Under a tractor's deck, a linear actuator pushes two charging shoes down onto floor contacts, and a cross-piece on top of two guide rods must hold that actuator. From its centre, the rods stand 190 mm to either side with M8 threads in their ends; the actuator's 16 mm rod passes through the middle, and its flange takes M6 screws 32 mm to either side. A 12 mm threaded sensor looks down at 68 mm on one side, and a hex key must reach the cable screws of the shoes, 110 mm to either side and below. The actuator pushes with 300 N. The unit goes in through a deck opening of 106 × 460 mm, works in dry indoor air, and is built 150 times a year.

A flat bar across two rods is all that the actuator needs. It is laser-cut from 8 mm S235, 60 × 420 mm with 12 mm corners, so it passes the deck opening with room to spare, and it is zinc-plated against rust.

The 300 N pushes back up between the rods. At the middle, where a 24 mm hole passes the actuator's rod, 36 mm of width remain: 150 N × 158 mm gives 24 Nm and about 62 MPa. The bar bows by about 0.7 mm. Two more 24 mm holes stand over the shoes, so a key reaches their cable screws with the yoke in place. The actuator's M6 threads are cut straight into the plate. The rods get 9 mm holes for M8 screws. That play lets the rods find their own distance before the screws are tightened.

CAD program (OpenSCAD, mm):

```openscad
// Collector yoke.

$fn = 96;

SIDES = [-1, 1];  // left, right
SWITCH_HOLE = 12.5;
ROD_Y = 190;
HOLDER = [80, 420, 40];
SHOE_Y = 110;
YOKE_T = 8;
ACTUATOR_SCREWS = [for (s = SIDES) [0, s * 32]];
UP_SENSOR_AT = [0, 68];
CLEAR_M8 = 9;

module rounded_rectangle(size, r) {
    offset(r) square([size[0] - 2 * r, size[1] - 2 * r], center = true);
}

module yoke() {
    linear_extrude(YOKE_T)
        difference() {
            rounded_rectangle([60, HOLDER[1]], 12);
            for (y = [0, each SIDES * SHOE_Y])
                translate([0, y]) circle(12);  // for the actuator's rod, and a key on the lugs' screws
            for (s = SIDES)
                translate([0, s * ROD_Y]) circle(CLEAR_M8 / 2);
            for (p = ACTUATOR_SCREWS)
                translate(p) circle(3);
            translate(UP_SENSOR_AT) circle(SWITCH_HOLE / 2);
        }
}

yoke();
```
